- Carries the electrical inlets at the rear of a robot's base, and closes the opening behind them.
- Datum: centre of the opening, seen from outside, x to the right and y up.
- Base: opening 236 x 100 mm in a flat face 290 wide, which reaches 73 above and 100 below the centre. M6 threads on 262 x 122.
- Motor inlet at (−8, 0): body needs 108 x 36; flange 4 thick with four 4.5 mm holes on 130 x 32.
- Behind it, a sealed box 128 x 80 with M4 threads on 116 x 68.
- Data inlet at (92, 0): body 19.5 across, flange 3 thick, holes for M3 on 24 x 24.
- Earth stud M8 at (−100, −20).
- The panel must conduct between stud, inlets and base.
- Plugs are pulled by hand. Indoors, washed down.
- 400 a year.

Everything here is holes in one plane, so a flat laser-cut plate does it: 280 x 140 mm with 6 mm corners, inside the base's flat face and well over the opening.

The thickness comes from the inlet's screws. They sit 65 mm from its middle, right at the edge of the sealed box behind, so they mustn't come through. In 4.76 mm steel an M4 x 8 under a 4 mm flange gets 4 mm of thread and ends 0.76 mm short of the back. That also saves loose nuts behind the plate. The M3 threads for the data inlet are tapped in the same way.

The box behind is held from outside through four 4.5 mm holes, so it can be closed after the cores are wired. The earth stud has a plain 9 mm hole and is locked by nuts.

Mild steel with bare zinc conducts, which paint wouldn't. Tumbling takes the burrs off before plating.

The model, in OpenSCAD:

```openscad
// Connector panel.

$fn = 96;

CLEARANCE_M4 = 4.5;
CLEARANCE_M6 = 6.6;
CLEARANCE_M8 = 9;
PANEL = [280, 140, 4.76];
MOTOR_INLET_CUT = [108, 36];
MOTOR_INLET_SCREWS = [130, 32];  // tapped M4
DATA_INLET_CUT = 20;
DATA_INLET_SCREWS = [24, 24];  // tapped M3
INLET_BOX_SCREWS = [116, 68];

PANEL_SCREWS = [PANEL[0] - 18, PANEL[1] - 18];
MOTOR_INLET = [-8, 0];
DATA_INLET = [92, 0];
EARTH_STUD = [-100, -20];


module rounded_rectangle(size, r) {
    offset(r = r)
        square([size[0] - 2 * r, size[1] - 2 * r], center = true);
}

// Four holes at the corners of a rectangle.
module hole_grid(pitch, d) {
    for (x = [-1, 1], y = [-1, 1])
        translate([x * pitch[0] / 2, y * pitch[1] / 2])
            circle(d = d);
}

module panel_taps() {
    translate(MOTOR_INLET)
        hole_grid(MOTOR_INLET_SCREWS, 4);
    translate(DATA_INLET)
        hole_grid(DATA_INLET_SCREWS, 3);
}

module panel_blank() {
    difference() {
        rounded_rectangle(PANEL, 6);
        hole_grid(PANEL_SCREWS, CLEARANCE_M6);
        translate(MOTOR_INLET) {  // cut-out of a size 24B heavy-duty housing
            rounded_rectangle(MOTOR_INLET_CUT, 2);
            hole_grid(INLET_BOX_SCREWS, CLEARANCE_M4);
        }
        translate(DATA_INLET)  // M23 flange socket
            circle(d = DATA_INLET_CUT);
        translate(EARTH_STUD)
            circle(d = CLEARANCE_M8);
    }
}

linear_extrude(PANEL[2])
    difference() {
        panel_blank();
        panel_taps();
    }
```
